A hinged door closes the dust chamber of a robot vacuum's bin, and its joint must not leak under 10 mbar of suction. The chamber's mouth measures 156.7 × 44.7 mm; at one side only 3.4 mm of flat rim is left beside it. A raised track on the door, 3.6 mm wide, runs round the mouth from 0.55 mm inside its edge to 3.05 mm outside, and stands 1.8 mm from the rim when the door is shut. Two small plastic catches hold the door against the seal, and dust and washing water reach it. Yearly need: 300,000.

The joint is over 400 mm long, so the push on the catches, not the pressure, decides the seal. Its force grows with its width; a 6 mm frame would push about 2.4 times as hard as one of 2.5 mm.

I therefore cut a frame only 2.5 mm wide from soft closed-cell EPDM foam. Open-cell foam would push less, but squeezed by only 28 % it lets air through, and it soaks up the washing water. Its inner edge follows the mouth at 156.7 × 44.7 mm and its outer edge measures 161.7 × 49.7 mm, which fits both the door's track and the 3.4 mm of rim at the narrow side. The foam is 2.5 mm thick and is squeezed to 1.8 mm, or by 28 %, enough to follow a slightly bowed door. The grade must need no more than 15 kPa for that: on 1030 mm² of foam this makes 15 N. This push acts 86 mm from the hinge and the catches sit 136 mm from it, so together they bear 15 × 86 / 136 = 9.5 N. Each catch has to hold about 5 N, which is still to be tried on the door. The corners have a radius of 1 mm. A steel-rule die cuts it from sheet, and the raised track shows where to glue it.

The model, in CadQuery:

```python
"""Door seal, drawn flat: x runs across the mouth, y up it, and z from the door's track toward the rim.
x and y count from the robot's middle and the floor, so the mouth spans x -63.2 to 93.5 and y 21.8 to 66.5."""

import cadquery as cq

MOUTH = (-63.2, 93.5, 21.8, 66.5)

DOOR_SEAL = (2.5, 2.5)

x0, x1, z0, z1 = MOUTH
w, t = DOOR_SEAL
middle = ((x0 + x1) / 2, (z0 + z1) / 2, 0)


def outline(g):
    """The mouth grown by g on every side, as a block with rounded corners."""
    return (
        cq.Workplane("XY", origin=middle)
        .rect(x1 - x0 + 2 * g, z1 - z0 + 2 * g)
        .extrude(t)
        .edges("|Z")
        .fillet(1)
    )


result = outline(w).cut(outline(0))
```
